This bracket joins a forearm pad's mounting plate to the cross tube below it, and braces a hand grip's tube. All are steel, welded together. Datum: the plate's underside, midway between its two screws.

- Plate: 180 mm long fore and aft, 100 mm wide. Its screws are 70 mm ahead of and behind the datum and 29 mm to one side of the bracket; their heads need room for a key.
- Cross tube: flat oval, 69.75 × 38 mm, running across the machine, its centre 40.2 mm below the datum. Its long axis leans 29° forward from square to the plate.
- Handle: 25.4 mm tube against the plate's underside and the bracket's other side, running forward from 45 mm ahead of the datum.
- Load: 400 N down on the plate, plus the user's pull on the handle.
- Powder coated after welding.
- Two a machine, 600 a year.

Everything this bracket touches can be reached by one upright plate, so it is a single laser-cut profile in 6.35 mm S235, with no bends.

The top edge is 170 mm long, 5 mm short of the pad plate at each end, which leaves a ledge for the weld. Below, the profile is cut out to the cross tube's oval at its 29° lean, 0.2 mm larger all round. The cut sets the pad's angle in the jig without measuring. About 7 mm of rib remains over the tube's crown, where the weld ties it to the tube.

The two ends differ. At the rear the rib tapers to 10 mm, as only the pad plate needs support there. At the front it stays 25 mm deep, because the 25.4 mm handle tube lies against it and is welded along its side. The screws, 29 mm away, stay open to a key.

The model, in CadQuery:

```python
"""Forearm rib."""

import cadquery as cq

SMALL = (69.75, 38)
PLATE = 4.76
THICK = 6.35
GAP = 0.2
LEAN = 26
FOREARM_SLOPE = 3
FOREARM_UP = 45
FOREARM_SCREWS = (430, 140)

half, deep = FOREARM_SCREWS[1] / 2 + 15, FOREARM_UP - PLATE

tube = (
    cq.Workplane("YZ")
    .center(0, -deep)
    .slot2D(SMALL[0] + 2 * GAP, SMALL[1] + 2 * GAP, 90 - LEAN - FOREARM_SLOPE)
    .extrude(THICK, both=True)
)

rib = (
    cq.Workplane("YZ")
    .polyline([(-half, 0), (-half, -10), (-35, -deep), (45, -deep), (half, -25), (half, 0)])
    .close()
    .extrude(THICK / 2, both=True)
    .cut(tube)
)

result = rib
```
